This arm holds the right drive motor of a serving robot and lets its wheel follow the floor. Datum: robot centre at floor level, front is −y, right is −x.

- Gear motor: 60 mm square flange, face at x = −150, axis at y = 0, z = 63.5; the body runs 120 mm inboard, no wider than the flange except for a cable outlet on top, 98 mm inboard, which rises 35 mm above the axis. Pilot 26 mm, four M5 on a 70 mm circle at 45°, shaft collar 15 mm. It must come out downward, arm in place.
- Pivot: 10 mm pin along x at y = −100, z = 42, through a block 69.6 mm long over its bush flanges, centred at x = −115.
- Spring: 28 mm outside, pushes down with 51 N at x = −125, y = 56, z = 66, round a fixed vertical 10 mm post.
- The arm swings 4.6° each way. The tyre, inner face at x = −164, carries 105 N and up to 63 N of traction.
- The fixed bottom plate lies at z = 70 to 76. Ahead of y = −70 pass below it. Behind that the arm stands in an opening, which ends inboard at x = −72 ahead of the motor and at x = −103 behind it, and at the back at y = 81.

Indoor, wet floors. 200 a year.

One bent piece can do it all: flange plate, pivot fork and spring seat. I laser it from 4 mm steel, fold it to a channel 70 mm wide inside and zinc it. That leaves 0.4 mm of side play on the pivot block.

The outer cheek is the motor's flange plate. From the 26.3 mm pilot hole a 17 mm slot runs down and out, so the collar passes when the motor drops. The inner cheek is cut away below z = 95 behind the pivot leg; the gearhead's top is at 93.5, so the motor body passes under it.

Ahead, both cheeks step down to eyes of 12.5 mm radius round the pin, whose top at z = 54.5 stays under the fixed plate. The pin holes are reamed in line.

The outer cheek runs back and a tab bent inward from it makes the spring seat, with a round relief beside the bend. The post's hole is a slot, 12 by 17 mm, because the seat moves fore and aft as the arm swings.

The part in CadQuery (millimetres):

```python
"""Swing arm right."""

import math
import cadquery as cq

CLEAR = {3: 3.4, 4: 4.5, 5: 5.5, 6: 6.6, 8: 9}  # clearance holes
PLATE = 4
WHEEL_D = 127
FLANGE_X = 150
GEARHEAD = 60
MOTOR_PCD = 70
MOTOR_PILOT = 26
SHAFT_COLLAR = 15
PIVOT_Y, PIVOT_Z = -100, 42  # under the plate and far ahead, so that a newton of braking lifts only 0.42 N off the tyre
PIN_D = 10
SWING_W = 70
SWING_TOP = 114
SWING_FRONT = -62
CHEEK_HALF, CHEEK_HIGH, CHEEK_LEG = 34, 95, 26
SEAT_Z, SEAT_W, SEAT_L, SEAT_WEB = 66, 32, 42, 22  # the spring's seat, a tab bent in from the outer cheek
SPRING_X = 125
SPRING_Y = 56
POST_SLOT = (12, 17)
WELL_R = 5
AXLE_Z, SWING_X = WHEEL_D / 2, FLANGE_X - SWING_W / 2


def polar(r, angle):
    return r * math.cos(math.radians(angle)), r * math.sin(math.radians(angle))


MOTOR_SCREWS = [polar(MOTOR_PCD / 2, a) for a in (45, 135, 225, 315)]


def cheek(x, foot, rest, rounded):
    """A cheek's outline, SWING_W thick from x: the front with the pivot's eye, then the rest of its corners."""
    eye = PIVOT_Z - foot
    body = (
        cq.Workplane("YZ", origin=(x, 0, 0))
        .moveTo(CHEEK_HALF, SWING_TOP)
        .lineTo(SWING_FRONT, SWING_TOP)
        .lineTo(SWING_FRONT, PIVOT_Z + eye)
        .lineTo(PIVOT_Y, PIVOT_Z + eye)
        .threePointArc((PIVOT_Y - eye, PIVOT_Z), (PIVOT_Y, foot))
        .polyline(rest, includeCurrent=True)
        .close()
        .extrude(SWING_W)
    )
    corners = [(SWING_FRONT, PIVOT_Z + eye), *rounded]
    edges = [body.edges(cq.selectors.NearestToPointSelector((x + SWING_W / 2, y, z))).val() for y, z in corners]
    return body.newObject(edges).fillet(2 * WELL_R)


def make_swing_arm_left():
    """A channel over the gearhead. Both cheeks reach down through the bottom plate and ahead to the pivot; the outer one also back to the spring."""
    foot, leg, back = AXLE_Z - CHEEK_HALF, SWING_FRONT + CHEEK_LEG, SPRING_Y + SEAT_W / 2
    eye, tail, relief = PIVOT_Z - foot, SEAT_Z - 2.5 * PLATE, back - SEAT_W - CHEEK_HALF
    front, seat_x = PIVOT_Y - eye, FLANGE_X - SEAT_L
    split = seat_x - PLATE / 2

    # the channel
    length, high = CHEEK_HALF - front, SWING_TOP - foot
    channel = cq.Workplane(origin=(SWING_X, front, foot))
    arm = channel.box(SWING_W + 2 * PLATE, length, high, centered=(True, False, False)).edges("|Y and >Z").fillet(2 * PLATE)
    arm = arm.cut(channel.box(SWING_W, length, high - PLATE, centered=(True, False, False)).edges("|Y and >Z").fillet(PLATE))

    # the spring's seat
    corner = cq.Workplane(origin=(seat_x, back - SEAT_W, foot))
    seat = corner.box(SEAT_L + PLATE, SEAT_W, SEAT_Z - foot, centered=False).edges("|Y and >Z and >X").fillet(2 * PLATE)
    seat = seat.cut(corner.box(SEAT_L, SEAT_W, SEAT_Z - PLATE - foot, centered=False).edges("|Y and >Z and >X").fillet(PLATE))
    web = (
        cq.Workplane("YZ", origin=(FLANGE_X, CHEEK_HALF, 0))
        .moveTo(0, foot)
        .lineTo(relief, foot)
        .lineTo(relief, tail)
        .threePointArc((relief / 2, tail - relief / 2), (0, tail))  # relief for the seat's bend
        .close()
        .extrude(PLATE)
    )
    arm = arm.union(web).union(seat)

    # the outer cheek is the motor's flange plate
    heel = (back, SEAT_Z - SEAT_WEB)
    flange = cheek(split, foot, [(CHEEK_HALF, foot), heel, (back, SWING_TOP)], [heel])
    stay = cheek(
        split - SWING_W,
        foot,
        [(leg, foot), (leg, CHEEK_HIGH), (CHEEK_HALF, CHEEK_HIGH)],
        [(leg, foot), (leg, CHEEK_HIGH)],
    )
    arm = arm.intersect(flange.union(stay))

    motor_height = GEARHEAD + 2 * PLATE + 2
    motor = (
        cq.Workplane("YZ", origin=(split, 0, AXLE_Z))
        .circle(MOTOR_PILOT / 2 + 0.15)
        .extrude(SWING_W)
        .moveTo(0, -motor_height / 2)
        .rect(SHAFT_COLLAR + 2, motor_height)  # the motor comes out downward
        .extrude(SWING_W)
    )
    screws = cq.Workplane("YZ", origin=(split, 0, AXLE_Z)).pushPoints(MOTOR_SCREWS).circle(CLEAR[5] / 2).extrude(SWING_W)
    pin = cq.Workplane("YZ", origin=(SWING_X, PIVOT_Y, PIVOT_Z)).circle(PIN_D / 2).extrude(SWING_W, both=True)  # reamed in line
    slot = cq.Workplane(origin=(SPRING_X, SPRING_Y, SEAT_Z)).slot2D(POST_SLOT[1], POST_SLOT[0], 90).extrude(-PLATE)
    return arm.cut(motor).cut(screws).cut(pin).cut(slot)


part = make_swing_arm_left()

result = part.mirror("YZ")
```
